In a micrometer's battery well, this contact takes current from the negative face of a CR2032 cell to a soldered wire. It is held by one 1.2 mm tapping screw with a 2.3 mm head, between plastic cheeks 3.25 mm apart and 0.6 mm high. From the screw's centre and its seat, the cell's centre is 13.1 mm away and its negative face, 17 mm across, lies 1.2 mm below the seat, reached through a window 4 mm wide; a rotor turns about 1 mm above the seat, the cell is changed by hand from below, and 20,000 contacts a year are needed.

Spring and conductor in one piece means a strip of phosphor bronze, stamped, bent and nickel-plated. It is 0.3 mm thick and 3.2 mm wide, so the cheeks keep it from turning about its single screw. The round foot has a 1.5 mm hole.

After 3.5 mm the strip bends down by 6.9° and runs 10 mm to the middle of the cell, well away from the positive can. The last 0.9 mm turns up by 40°, so a smooth curve and no cut edge meets the cell.

The shape given is the one with the cell in place. I aim for about 1.7 N, still to be tested. Over the 12.4 mm from the screw head to the touching point, that needs the free tip to be set F·L³/(3·E·I) = 1.7 x 12.4³ / (3 x 110,000 x 0.0072) = 1.4 mm lower.

The part in FreeCAD (millimetres):

```python
"""Minus contact."""

import math

import FreeCAD as App
import Part
from FreeCAD import Vector

BOARD_HOLE = 1.5
CONTACT_W = 3.2
CONTACT_T = 0.3
CONTACT_BEND = 0.6
MINUS_LEGS, MINUS_BENDS = (3.5, 10, 0.9), (-6.9, 40)


def leaf(legs, bends, width):
    """A strip that starts along x: straight legs, with bends between them (positive is up)."""
    radius = CONTACT_BEND + CONTACT_T / 2

    # Centre line as (x, z, heading): the ends of each leg and the middle of each bend
    x, z, heading = legs[0], CONTACT_T / 2, 0.0
    stations = [(0.0, z, heading), (x, z, heading)]
    for length, angle in zip(legs[1:], bends):
        turn = math.radians(angle)
        r = math.copysign(radius, angle)
        cx, cz = x - r * math.sin(heading), z + r * math.cos(heading)
        for a in (heading + turn / 2, heading + turn):
            stations.append((cx + r * math.sin(a), cz - r * math.cos(a), a))
        x, z, heading = stations[-1]
        x += length * math.cos(heading)
        z += length * math.sin(heading)
        stations.append((x, z, heading))

    def side(d):
        return [
            Vector(px - d * math.sin(a), -width / 2, pz + d * math.cos(a))
            for px, pz, a in stations
        ]

    lower = side(-CONTACT_T / 2)
    upper = side(CONTACT_T / 2)[::-1]

    # Out along the lower side, back along the upper one
    edges = []
    for points, following in ((lower, upper), (upper, lower)):
        edges.append(Part.LineSegment(points[0], points[1]).toShape())
        for i in range(2, len(points), 3):
            edges.append(Part.Arc(points[i - 1], points[i], points[i + 1]).toShape())
            edges.append(Part.LineSegment(points[i + 1], points[i + 2]).toShape())
        edges.append(Part.LineSegment(points[-1], following[0]).toShape())
    return Part.Face(Part.Wire(edges)).extrude(Vector(0, width, 0))


legs = MINUS_LEGS
bends = MINUS_BENDS

result = (
    leaf(legs, bends, CONTACT_W)
    .fuse(Part.makeCylinder(CONTACT_W / 2, CONTACT_T))
    .removeSplitter()
    .cut(Part.makeCylinder(BOARD_HOLE / 2, CONTACT_T))
    .removeSplitter()
)
Part.show(result)
```
